This is the outermost part of an indoor robot: it keeps feet and furniture off the wheels and passes every touch to the bumper behind it. 60 a year, in full view.

Datum: floor under the body's middle; y rearward, z up.
- Front fixings: two stays with faces through (±133.4, -219.6), facing forward and inward at 45 degrees; M3 at z 75 and 114, heads flush.
- Rear fixings: faces at radius 200, 45 degrees either side of the rear; M3 at z 139 and 168.
- Bumper drum inside: radius 195.
- Tyres: x ±196.5 to ±257.5, y -228 to -78. The guard moves 7 mm sideways and 8 fore and aft and must never touch them.
- Nor may it touch the axle housing (front face at y -183, x ±204, z 45 to 112) or the castor's wheel, which sweeps 68 mm round (0, 122), up to z 75.
- Sensors look forward at z 41.5, under the guard.
- Plan size at most 600 x 520.
- A 250 N kick at (205, -253, 85).

A closed band is stiffer than separate bars and leaves no end to catch on. It is 2 mm stainless 304, which needs no paint that shoes would scrape. The strip is laser-cut flat, rolled bend by bend, welded once at the tail and passivated.

In plan it measures 544 x 455 mm. Beside each tyre 12.5 mm is free, so 5.5 mm remains after 7 mm of travel. After 8 mm fore or aft, 3.8 mm remains before the axle housing and at least 2 mm behind the castor's sweep. Round the wheels the bends have 33 to 38 mm radius; the tail follows the drum.

The lower edge at z 48 clears the sensors' line by 6.5 mm. The top edge varies: 163 at the nose, 122 before the wheels, and 187 behind them, where it must hold the screws at z 168. It falls to 122 again at the tail.

The kick is the weak point. Taken by the front stay alone, it gives 250 × 66 / 54 mm³ = 306 N/mm², above yield. The band's run to the rear fixings should relieve it; a test must show how far.

CAD program (build123d, mm):

```python
"""Guard."""

import math
from build123d import *

DRUM_R = 195
ARM_AT, ARM_HOLES_Z = 45, (139, 168)
GUARD_T, GUARD_Z = 2, 48
GUARD_NOSE_R, GUARD_NOSE, GUARD_FRONT, GUARD_SIDE, GUARD_CORNER_Y, GUARD_SWEEP = 214, 21, -252, 271, -66, 30
GUARD_GAP = 5  # the tail follows the drum on spacers
GUARD_BENDS = (35, 34, 33, 36, 38)  # from the nose to the tail
GUARD_HOLE_X, GUARD_HOLE_Y, GUARD_HOLES_Z = 132, -221, (75, 114)
GUARD_TOPS, GUARD_FALL, GUARD_RISE = (163, 122, 187), (60, 188), (362, 530)  # heights at nose, wheel and tail; where they change, along the band from the nose
GUARD_DIP = (80, 140)  # the tail falls to the wheels' height between its spacers; along the band from the seam
ARMS = [ARM_AT, -ARM_AT, 180 - ARM_AT, ARM_AT - 180]


def around(radius, angle, z=0):
    """A point at that many degrees from the front, toward +x."""
    return Vector(radius * math.sin(math.radians(angle)), -radius * math.cos(math.radians(angle)), z)


def radial(radius, angle, z=0):
    """The plane there that faces outward, with its y upright."""
    return Plane(around(radius, angle, z), around(1, angle + 90), around(1, angle))


def bent_line(corners, radii, aside=0.0):
    """The edges of a line through corners, each rounded by its radius, and shifted aside to its left."""
    corners = [Vector(p) for p in corners]
    ways = [(b - a).normalized() for a, b in zip(corners, corners[1:])]
    lefts = [Vector(-way.Y, way.X) * aside for way in ways]
    edges, last = [], corners[0] + lefts[0]
    for k, radius in enumerate(radii):
        reach = radius * math.tan(math.radians(ways[k].get_angle(ways[k + 1])) / 2)
        start, end = corners[k + 1] - ways[k] * reach + lefts[k], corners[k + 1] + ways[k + 1] * reach + lefts[k + 1]
        edges += [Edge.make_line(last, start)] if (start - last).length > 1e-4 else []
        edges.append(Edge.make_tangent_arc(start, ways[k], end))
        last = end
    return edges + ([Edge.make_line(last, corners[-1] + lefts[-1])] if (corners[-1] + lefts[-1] - last).length > 1e-4 else [])


def facing(point, way):
    """The place at a point whose z runs that way."""
    return Plane(point, z_dir=way).location


CLEAR = {3: 3.4, 4: 4.5, 8: 9}
COVER_SINK = 6.8


def blend(value, edge, width):
    """0 well below the edge, 1 well above it, and an S between."""
    t = min(max((value - edge) / width + 0.5, 0), 1)
    return t * t * (3 - 2 * t)


TAIL_R = DRUM_R + GUARD_GAP + GUARD_T / 2
CHEEK = Plane((GUARD_HOLE_X, GUARD_HOLE_Y, 0), (1, -1, 0), (-1, -1, 0))  # the guard's outer face where the right stay meets it
CHEEK_LEFT = Plane((-GUARD_HOLE_X, GUARD_HOLE_Y, 0), (1, 1, 0), (1, -1, 0))
TAIL_HOLES = [radial(TAIL_R + GUARD_T / 2, angle, z).location for angle in ARMS[2:] for z in ARM_HOLES_Z]
CHEEK_HOLES = [facing(cheek.origin + Vector(0, 0, z), cheek.z_dir) for cheek in (CHEEK, CHEEK_LEFT) for z in GUARD_HOLES_Z]


def meet(point, way, other, other_way):
    """Where two lines in the plan cross."""
    return Axis(point, way).intersect(Axis(other, other_way))


def guard_plan():
    """Corners and radii of the guard's middle line, from the tail's seam round the right side and the nose, and back."""
    cheek = CHEEK.offset(-GUARD_T / 2).origin
    right = [meet(around(GUARD_NOSE_R, GUARD_NOSE), around(1, GUARD_NOSE + 90), cheek, CHEEK.x_dir), meet(cheek, CHEEK.x_dir, (0, GUARD_FRONT, 0), (1, 0, 0)),
             Vector(GUARD_SIDE, GUARD_FRONT), Vector(GUARD_SIDE, GUARD_CORNER_Y), Vector(TAIL_R, GUARD_CORNER_Y + (GUARD_SIDE - TAIL_R) * math.tan(math.radians(GUARD_SWEEP))),
             Vector(TAIL_R, TAIL_R), Vector(0, TAIL_R)]
    nose, radii = Vector(0, -GUARD_NOSE_R / math.cos(math.radians(GUARD_NOSE))), [*GUARD_BENDS, TAIL_R]
    return [*right[::-1], nose, *[Vector(-p.X, p.Y) for p in right]], [*radii[::-1], GUARD_NOSE_R, *radii]


GUARD_HALF = sum(edge.length for edge in bent_line(*guard_plan())) / 2  # along the band, from the nose to the seam
GUARD_STEPS = (GUARD_FALL, GUARD_RISE, (GUARD_HALF - GUARD_DIP[1], GUARD_HALF - GUARD_DIP[0]))


def guard_top(run):
    """The height of the guard's top edge, so far along the band from the nose."""
    nose, wheel, tail = GUARD_TOPS
    fall, rise, dip = (blend(abs(run), (a + b) / 2, b - a) for a, b in GUARD_STEPS)
    return nose + (wheel - nose) * fall + (tail - wheel) * (rise - dip)


corners, radii = guard_plan()
with BuildPart() as guard:
    run = -GUARD_HALF
    for edge in bent_line(corners, radii):  # flat by flat and bend by bend
        count = max(8, round(edge.length / 6))
        steps = [k / count for k in range(count + 1)]
        tops = [guard_top(run + t * edge.length) for t in steps]
        sections = [Plane(edge @ t, Vector(0, 0, 1).cross(edge % t), edge % t) * Pos(0, GUARD_Z) * Face.make_rect(GUARD_T, top - GUARD_Z).moved(Pos(0, (top - GUARD_Z) / 2)) for t, top in zip(steps, tops)]
        if max(tops) - min(tops) < 0.01:
            sweep(sections[0], path=edge)
        else:
            loft(sections)
        run += edge.length
    with Locations(*CHEEK_HOLES):
        CounterSinkHole(CLEAR[3] / 2, COVER_SINK / 2, depth=2 * GUARD_T, counter_sink_angle=90)
    with Locations(*TAIL_HOLES):
        Cylinder(CLEAR[3] / 2, 4 * GUARD_T, mode=Mode.SUBTRACT)

result = guard.part
```
